On the rear end of a motor's shaft, a nut clamps the turning half of an angle sensor and the rear bearing in one row. This part keeps the two at their distance.
- The shaft is 5.98 mm across here.
- The bearing's inner ring ends at the datum; its face is 6 to 9.5 mm across.
- The sensor's hub starts 11.8 mm behind it. The hub is 6 mm inside and 8.5 mm outside.
- A fixed housing with a 13.2 mm bore surrounds the part.
- It turns at up to 5,000 rpm and must not tilt the sensor.
- 4,000 a year.

A plain tube does this, provided that its ends are square. I turn it from 303 stainless, which cuts well and needs no plating that would alter its length. The bore is reamed to 6.00 mm, so it slides on with 0.02 mm of play. The second end is faced to 11.8 mm in another set-up.

The outside is 8.5 mm, the same as the sensor's hub. The clamping force then runs straight through, and the end bears only on the bearing's inner ring, clear of its seal. It also leaves 2.35 mm to the fixed housing. All four edges are broken by 0.2 mm, so that no burr holds the faces apart.

The part in build123d (millimetres):

```python
"""Resolver spacer."""

from build123d import *

FRAME_L = 44.5
RING_L = 11
HOUSING_L = 40.5
NECK_L = 8
BASE_T = 4.5
RING_X = FRAME_L
HOUSING_X = RING_X + RING_L
NECK_X = HOUSING_X + HOUSING_L
BASE_X = NECK_X + NECK_L
CAP_X = BASE_X + BASE_T
REAR_BEARING = (6, 17, 6)
END_WALL = 6
WALL_X = NECK_X - END_WALL
REAR_BEARING_X = WALL_X + 0.5
WAVE_X = REAR_BEARING_X + REAR_BEARING[2]
RESOLVER_LAND = 2.5
RESOLVER_HUB_D = 8.5
HOLDER_RIM_H = 2.3
CLAMP_X = CAP_X + HOLDER_RIM_H
RESOLVER_X = CLAMP_X - RESOLVER_LAND


def tube_section(outer, bore, length, edge=0):
    """The section of a tube on z = 0, with all four edges broken by edge."""
    with BuildSketch(Plane.XZ) as section:
        with Locations((bore / 2, 0)):
            Rectangle((outer - bore) / 2, length, align=(Align.MIN, Align.MIN))
        if edge:
            chamfer(section.vertices(), edge)
    return section.sketch


SPACER_EDGE = 0.2

with BuildPart() as spacer:
    revolve(tube_section(RESOLVER_HUB_D, REAR_BEARING[0], RESOLVER_X - WAVE_X, SPACER_EDGE), Axis.Z)

result = spacer.part
```
